The user of a milk separator opens its drum every day and now and then adjusts a small screw in it. One loose hand tool, packed with the machine, should do both jobs.

The drum is closed by a ring nut. Its flange has two 4 mm holes, 33 apart and 6 deep. Between them a round cap, 24 across, rises 13 above the flange. The user holds the drum in one hand and can resist about 10 N m at most.

The screw has a 2.1 mm square socket right through it, 5.5 long. It lies 3 to 4 mm below the surface of the drum's neck, behind a 6 mm round window, and turns easily.

The tool gets wet and lies in a drawer. We need 10,000 a year.

Both jobs fit one strip of 2 mm steel, so I stamp it from S355 and bend it once. The tool is 140 long, with a handle 18 wide.

At one end two prongs, 15 wide, are bent down with an inside radius of 3. Each ends in a peg 3.2 wide and 5 long. Its diagonal of 3.8 enters the 4 mm hole. The throat between the prongs is 26 wide and open, so the nut's cap stands up through it.

At 10 N m each peg takes 10 / 0.033 = 300 N. With the force at mid-peg that gives about 355 MPa at the peg's root, which is the steel's yield. So the tool is just strong enough for a hand, and has no reserve for a longer lever.

The other end narrows to a tip 2 x 2 and 9 long, which passes the window and still fills the socket. Tumbling takes off the burrs, and zinc plating protects it from damp.

The model, in CadQuery:

```python
"""Wrench."""

import cadquery as cq

NUT_CAP_D = 24
WRENCH_AT = 16.5
WRENCH_L = 140
WRENCH_W = 18
WRENCH_T = 2
TIP_L = 9
THROAT = 16
PRONG_W, PRONG_H, PRONG_BEND, PEG_W, PEG_L = 15, 9, 3, 3.2, 5
PRONG_IN = NUT_CAP_D / 2 + 1
PRONG_OUT = PRONG_IN + PRONG_W
WRENCH_EDGE = [(-WRENCH_L, WRENCH_T / 2, 0.5), (TIP_L - WRENCH_L, WRENCH_T / 2, 2), (TIP_L + 14 - WRENCH_L, WRENCH_W / 2, 10), (-THROAT - 30, WRENCH_W / 2, 10), (-THROAT - 6, PRONG_OUT, 10)]

t = WRENCH_T
height = PRONG_H + PEG_L

# bent sheet: handle and upright prongs
sheet = (
    cq.Workplane("XZ", origin=(0, PRONG_OUT, 0))
    .moveTo(-WRENCH_L, 0)
    .lineTo(t / 2 - PRONG_BEND - t, 0)
    .tangentArcPoint((PRONG_BEND + t, PRONG_BEND + t))
    .lineTo(t / 2, height)
    .lineTo(-t / 2, height)
    .lineTo(-t / 2, t + PRONG_BEND)
    .tangentArcPoint((-PRONG_BEND, -PRONG_BEND))
    .lineTo(-WRENCH_L, t)
    .close()
    .extrude(2 * PRONG_OUT)
)

# plan outline, symmetric about X
half = [p[:2] for p in WRENCH_EDGE] + [(t, PRONG_OUT), (t, PRONG_IN), (-THROAT, PRONG_IN)]
plan = (
    cq.Workplane("XY")
    .polyline(half + [(x, -y) for x, y in reversed(half)])
    .close()
    .extrude(height)
)
for x, y, radius in [*WRENCH_EDGE, (-THROAT, PRONG_IN, 10)]:
    for side in (y, -y):
        corner = cq.selectors.NearestToPointSelector((x, side, height / 2))
        plan = plan.edges(corner).fillet(radius)

# shoulders beside the pegs
shoulders = (
    cq.Workplane("YZ", origin=(-t, 0, PRONG_H + PEG_L))
    .rarray(2 * WRENCH_AT, 1, 3, 1)
    .rect(2 * WRENCH_AT - PEG_W, 2 * PEG_L)
    .extrude(2 * t)
    .edges("|X")
    .fillet(1)
)

result = sheet.intersect(plan).cut(shoulders)
```
